Between the gear and the motor of a robot joint, this piece holds the motor shaft's fixed bearing, against gear thrust of up to 165 N in either direction, and keeps gear grease out of the motor. Take z = 0 at the gear flange's rear face, positive toward the motor: the flange has a Ø88 bore, 2.2 mm deep to the gear cup's thin flexing wall, the housing is bored Ø110.4 round flange and cap, the housing's web clamps at z = 4 with twelve M4 on Ø102, and behind it lies a Ø85 bore where the stator's Ø79 end winding starts at z = 5 and its iron at z = 10. The 25 × 37 × 7 bearing sits from z = −6 to 1 and a 25 × 35 × 4 shaft seal from −12.5 to −8.5, inside a flexible gear cup of Ø62 bore; 400 a year.

Thrust comes from both sides, so the bearing's outer ring needs a stop on each. In front stands a land of Ø33, 2.5 mm thick. Behind, a snap ring sits in a Ø38.2 groove, so no separate cover is needed.

The cap is turned from 6061-T6 and drilled. Its bearing seat is 0.01 mm under the ring's size for a light press. The seat and the Ø84.96 motor spigot open to the same side, so one clamping can turn both true to each other.

That spigot is 5 mm long and stops 1 mm short of the stator's iron. Its wall is only 1.7 mm, which leaves 1.25 mm round the end winding. On the gear's side, a Ø87.96 pilot, 1.2 mm long, centres the flange. A Ø44 boss reaches into the gear cup with 9 mm of room all round and holds the seal. The 4 mm rim is simply clamped between gear and housing.

The part in CadQuery (millimetres):

```python
"""Large end cap. Holds the shaft's fixed bearing between a land and a snap ring: the wave generator thrusts both ways, with up to 165 N.
Here z = 0 is the housing's front face; the gear flange's rear face, the brief's z = 0, lies at z = 33."""

import cadquery as cq

SLIP = 0.04
LEAD_IN = 0.5
SEAT_PRESS = 0.01
CLEAR = {2: 2.4, 2.5: 2.9, 3: 3.4, 4: 4.5, 6: 6.6, 8: 9}
EDGE = 0.3

bearing_d, bearing_w = 37, 7
seal_d, boss_d = 35, 44
bore_ring_groove, bore_ring_t = 38.2, 1.5

SEAL_W = 4
LAND = 2.5
RING_ROOM = 3
RING_PLAY = 0.05
STACK_PLAY = 1

screw = 4
gear_d, gear_circle, gear_screws = 110, 102, 12
ring_end, hat_t, hat_bore = 30, 3, 88
cap_t, spigot_l = 4, 6
stator_d = 85

# Stations along the axis
hat_end = ring_end + hat_t
shoulder = hat_end + cap_t
iron_start = shoulder + spigot_l
front_shoulder = shoulder - RING_ROOM
front_bearing = front_shoulder - bearing_w
seal = front_bearing - LAND - SEAL_W
step = hat_end - 1.2
rim = iron_start - STACK_PLAY

# Radii of the turned shape
seal_r, boss_r = seal_d / 2, boss_d / 2
hat_r = (hat_bore - SLIP) / 2
flange_r = (gear_d - 0.2) / 2
spigot_r = (stator_d - SLIP) / 2
recess_r = (stator_d - 3.5) / 2
seat_r = (bearing_d - SEAT_PRESS) / 2
land_r = (bearing_d - 4) / 2

end_cap = (
    cq.Workplane("XZ")
    .polyline([
        (seal_r + LEAD_IN, seal),
        (boss_r - LEAD_IN, seal),
        (boss_r, seal + LEAD_IN),
        (boss_r, step),
        (hat_r - EDGE, step),
        (hat_r, step + EDGE),
        (hat_r, hat_end),
        (flange_r - EDGE, hat_end),
        (flange_r, hat_end + EDGE),
        (flange_r, shoulder - EDGE),
        (flange_r - EDGE, shoulder),
        (spigot_r, shoulder),
        (spigot_r, rim - EDGE),
        (spigot_r - EDGE, rim),
        (recess_r, rim),
        (recess_r, shoulder),
        (seat_r + LEAD_IN, shoulder),
        (seat_r, shoulder - LEAD_IN),
        (seat_r, front_bearing),
        (land_r, front_bearing),
        (land_r, seal + SEAL_W),
        (seal_r, seal + SEAL_W),
        (seal_r, seal + LEAD_IN),
    ])
    .close()
    .revolve(360, (0, 0), (0, 1))
)

# Groove of the snap ring that stands on the bearing
groove = (
    cq.Workplane("XY", origin=(0, 0, front_shoulder - RING_PLAY))
    .circle(bore_ring_groove / 2)
    .extrude(bore_ring_t + 2 * RING_PLAY)
)

gear_holes = (
    cq.Workplane("XY", origin=(0, 0, hat_end))
    .polarArray(gear_circle / 2, 45 + 180 / gear_screws, 360, gear_screws)
    .circle(CLEAR[screw] / 2)
    .extrude(cap_t)
)

result = end_cap.cut(groove).cut(gear_holes)
```
